The lower grip of a hand press also props the press on the worktop. Origin: the cup's axis at table height, x outward.

- Butt against a cup of 47.5 mm radius, over a plate 2.5 mm thick, 36 mm wide and z 65.6 to 93.8, with a 1 mm weld bead.
- Push on to a steel trough: 16 mm wide below, sides splayed 23°, underside at z = 66.7 and rising 1.3° outward. Its sides are 24.5 mm wide at x = 50, 21.6 at x = 66 and 13.3 at its end, x = 116.
- Be kept on by a countersunk M4 screw from below at x = 73.
- Carry 184 N at a foot near x = 152, level with the cup's base.
- Stay below z = 95 beyond x = 60, for finger room under the lever.
- Hang from a 5 mm hook or cord; hold no wash water.
- Moulds have at most two side actions.
- 100,000 a year.

Grip and leg are one moulding in 30% glass-filled nylon, which is stiff enough to stand on and cool to hold. The mould parts in the handle's middle plane. One slide cores the socket and the leg from the root's side, the other the opening at the bend. That uses both side actions, so the 4.5 mm screw hole and the 6.5 mm hanging way are drilled in a jig.

The socket copies the trough's taper and wedges on it, so the screw carries little. The grip narrows from about 39 to 24 mm and has four finger scallops below, at 16.4 mm pitch. At the bend it turns down into a leg 24 mm wide, whose foot spans x = 147 to 156. The leg is hollowed from its inner face, leaving 3 mm at the back.

The socket runs on to the opening at the bend, and a 5 mm notch at the root is its lowest point. Water rinsed in at the bend leaves there.

The model, in CadQuery:

```python
"""Handle."""

from math import cos, radians, sin, tan
import cadquery as cq

CUP_R = 47.5
DRAFT = 0.7
SADDLE_T, BEAD_ROOM = 2.5, 1
SADDLE_R = CUP_R + SADDLE_T
HANDLE_SADDLE = [(19, 93.8, 5), (16.2, 76, 20), (6.5, 65.6, 10)]
HANDLE_WALL, HANDLE_EDGE, HANDLE_CROWN = 3, 2.8, 0.8
HANDLE_BACK = [(38, 100.5, 0), (63, 90.6, 80), (167.5, 77.2, 10), (156.2, 0, 0)]
HANDLE_BELLY = [(38, 62.5, 0), (64, 62.6, 2000), (154, 63.3, 9), (147, 0, 0)]
HANDLE_SHAPE = [(22.2, 0.4), (20.7, 0.5), (19.3, 0.55), (12.2, 0.9), (12, 1.2), (12, 1.3)]
SCALLOP_X, SCALLOP_PITCH, SCALLOPS, SCALLOP_R, SCALLOP_TOP = 91.5, 16.4, 4, 11, 65.2
WELL_X, WELL_Z, WELL_W, WELL_H, WELL_R = 152, 68, 12.6, 14.4, 4.7
HOOK_WAY = cq.Plane((157.5, 0, 58.5), (0, 1, 0), (cos(radians(70)), 0, sin(radians(70))))
HOOK_D = 6.5  # the hanging hole is drilled on through to the leg's hollow
LEG_POCKET_W, LEG_POCKET_Z, LEG_POCKET_FLARE = 16, (4, 59.3), 10
DRAIN_W = 5  # a notch in the root, at the socket's lowest point
TANG_T, TANG_HALF, TANG_SPLAY, TANG_TILT = 1.5, 8, 23, 1.3
TANG_FACE = cq.Plane(cq.Location((SADDLE_R, 0, 66.7), (0, -TANG_TILT, 0)))
TANG_EDGE = [(-6, 25.6), (16, 21.6), (110, 6)]  # along the web, width of a flange; the socket runs on to the hanging hole
SCREW_AT = 23
SCREW_L = 8
SCREW_HEAD_D = 8.96
SCREW_HOLE = 4.5
SCREW_SUNK = 4
SCREW_FACE = cq.Plane(TANG_FACE.toWorldCoords((SCREW_AT, 0, -SCREW_SUNK)), TANG_FACE.xDir, TANG_FACE.zDir * -1)


def polar(centre, r, angle):
    return centre[0] + r * cos(radians(angle)), centre[1] + r * sin(radians(angle))


def rounded(corners, close=False):
    """The edges of a line through corners (x, y, radius)."""
    n = len(corners)
    points = [cq.Vector(x, y) for x, y, _ in corners]
    ends = []  # where the arc of each corner starts and ends
    for i, (_, _, r) in enumerate(corners):
        p = points[i]
        if r == 0:
            ends.append((p, p))
            continue
        before = (points[i - 1] - p).normalized()
        after = (points[(i + 1) % n] - p).normalized()
        reach = r / tan(before.getAngle(after) / 2)
        ends.append((p + before * reach, p + after * reach))
    edges = []
    for i, (start, end) in enumerate(ends):
        if corners[i][2] > 0:
            edges.append(cq.Edge.makeTangentArc(start, points[i] - start, end))
        if close or i < n - 1:
            edges.append(cq.Edge.makeLine(end, ends[(i + 1) % n][0]))
    return edges


def outline(corners):
    """A closed wire through corners (x, y, radius)."""
    return cq.Wire.assembleEdges(rounded(corners, True))


def both_sides(corners):
    """Corners of one half, and their mirror image."""
    return [*corners, *[(-u, v, r) for u, v, r in reversed(corners)]]


def across(x):
    """The place of a section across the handle at x."""
    return cq.Location(cq.Plane.named("YZ", (x, 0, 0)))


def loft(wires, ruled=False):
    return cq.Workplane(obj=cq.Solid.makeLoft(wires, ruled))


def cup_body(r=CUP_R):
    return cq.Workplane("XY").circle(r).extrude(130).rotate((0, 0, 0), (0, 0, 1), 90)


def section_plane(foot, crown):
    up = cq.Vector(crown[0] - foot[0], 0, crown[1] - foot[1])
    return cq.Plane((foot[0], 0, foot[1]), (0, 1, 0), cq.Vector(0, 1, 0).cross(up)), up.Length


def arch(w, h, base, full=0.9):
    """An arch from side to side; full is 0.5 for an ellipse, and more makes its shoulders fuller."""
    side = [(w, base), (0.97 * w, base + 0.68 * (h - base)), (full * w, base + 1.26 * (h - base))]
    return cq.Edge.makeBezier([cq.Vector(y, z) for y, z in [*side, *[(-y, z) for y, z in reversed(side)]]])


def boat(back, belly, w, full, r):
    """A section with a nearly flat back, its edges rounded by r, over a round belly."""
    plane, h = section_plane(back, belly)
    sag = HANDLE_CROWN * w / 20
    corner, peak = cq.Vector(w, sag), cq.Vector(0, -sag)
    start, end = corner + (peak - corner) * (r / w), corner + cq.Vector(0, r)
    left_start, left_corner, left_end = [cq.Vector(-v.x, v.y) for v in (start, corner, end)]
    section = cq.Wire.assembleEdges([
        cq.Edge.makeBezier([left_start, peak, start]),
        cq.Edge.makeBezier([start, corner, end]),
        arch(w, h, end.y, full),
        cq.Edge.makeBezier([left_end, left_corner, left_start]),
    ])
    return section.moved(cq.Location(plane))


def handle_loft():
    backs, bellies = rounded(HANDLE_BACK), rounded(HANDLE_BELLY)
    body = None
    for back, belly, (w0, f0), (w1, f1) in zip(backs, bellies, HANDLE_SHAPE, HANDLE_SHAPE[1:]):
        steps = (0, 1) if back.geomType() == "LINE" else (0, 0.2, 0.4, 0.6, 0.8, 1)
        piece = loft([
            boat(back.positionAt(u).toTuple(), belly.positionAt(u).toTuple(), w0 + u * (w1 - w0), f0 + u * (f1 - f0), HANDLE_EDGE)
            for u in steps
        ])
        body = piece if body is None else body.union(piece)
    return body


def handle_outside():
    scallop = (
        cq.Workplane("XY")
        .moveTo(SCALLOP_R + 11, -18)
        .threePointArc((SCALLOP_R, 0), (SCALLOP_R + 11, 18))
        .lineTo(0, 18)
        .lineTo(0, -18)
        .close()
        .revolve(360, (0, 0, 0), (0, 1, 0))
        .rotate((0, 0, 0), (0, 1, 0), 90)
    )
    outside = handle_loft().faces("<Z").edges().fillet(1.5)
    for k in range(SCALLOPS):
        outside = outside.cut(scallop.translate((SCALLOP_X + k * SCALLOP_PITCH, 0, SCALLOP_TOP - SCALLOP_R)))
    return outside


def handle_socket():
    """The grip's hollow wraps the steel trough's flanks, web and top edges; its mouth takes the plate on the cup and its weld."""
    sections = []
    for x, width in TANG_EDGE:
        top = polar((TANG_HALF, 0), width, 90 - TANG_SPLAY)
        corners = both_sides([(*polar(top, TANG_T, 180 - TANG_SPLAY), 0), (*top, 0), (TANG_HALF, 0, 2 * TANG_T)])
        sections.append(outline(corners).moved(across(x)))
    socket = cq.Workplane(obj=loft(sections, ruled=True).val().moved(cq.Location(TANG_FACE)))

    mouth = loft([
        outline(both_sides(HANDLE_SADDLE)).offset2D(grow)[0].moved(across(x))
        for x, grow in ((CUP_R - 5, 2 * BEAD_ROOM), (CUP_R + 4, BEAD_ROOM / 4))
    ])
    flare = 9 * tan(radians(5))
    drain = (
        cq.Workplane("YZ", origin=(CUP_R - 5, 0, HANDLE_SADDLE[-1][1]))
        .rect(DRAIN_W + 2 * flare, 10 + 2 * flare)
        .workplane(offset=9)
        .rect(DRAIN_W, 10)
        .loft()
    )
    mouth = mouth.union(drain).intersect(cup_body(SADDLE_R + BEAD_ROOM))
    return socket.union(mouth)


def leg_pocket(depth=12):
    """A trough with flaring sides in the leg's inner face."""
    (x1, z1, _), (x0, z0, _) = HANDLE_BACK[-2:]
    floor = lambda z: x0 + (x1 - x0) * (z - z0) / (z1 - z0) - HANDLE_WALL
    low, high = LEG_POCKET_Z
    sections = []
    for back in (0, depth):
        grow, flare = back * tan(radians(DRAFT)), back * tan(radians(LEG_POCKET_FLARE))
        plane, h = section_plane((floor(low) - back, low - grow), (floor(high) - back, high + grow))
        half, r = LEG_POCKET_W / 2 + flare, 1 + flare / 2
        sections.append(outline(both_sides([(half, 0, r), (half, h, r)])).moved(cq.Location(plane)))
    return loft(sections)


def handle_well():
    sections = []
    for depth in (0, 30):
        grow = depth * tan(radians(DRAFT))
        half_w, half_h, r = WELL_W / 2 + grow, WELL_H / 2 + grow, WELL_R + grow
        corners = both_sides([(half_w, WELL_Z - half_h, r), (half_w, WELL_Z + half_h, r)])
        sections.append(outline(corners).moved(across(WELL_X + depth)))
    return loft(sections)


handle = handle_outside()
for hollow in (cup_body(), handle_socket(), leg_pocket(), handle_well()):
    handle = handle.cut(hollow)
handle = handle.cut(cq.Workplane(HOOK_WAY).circle(HOOK_D / 2).extrude(10, both=True))
handle = (
    handle.copyWorkplane(cq.Workplane(SCREW_FACE).workplane(offset=1))
    .pushPoints([(0, 0)])
    .cskHole(SCREW_HOLE, SCREW_HEAD_D + 2, 90, SCREW_L)
)

result = handle
```
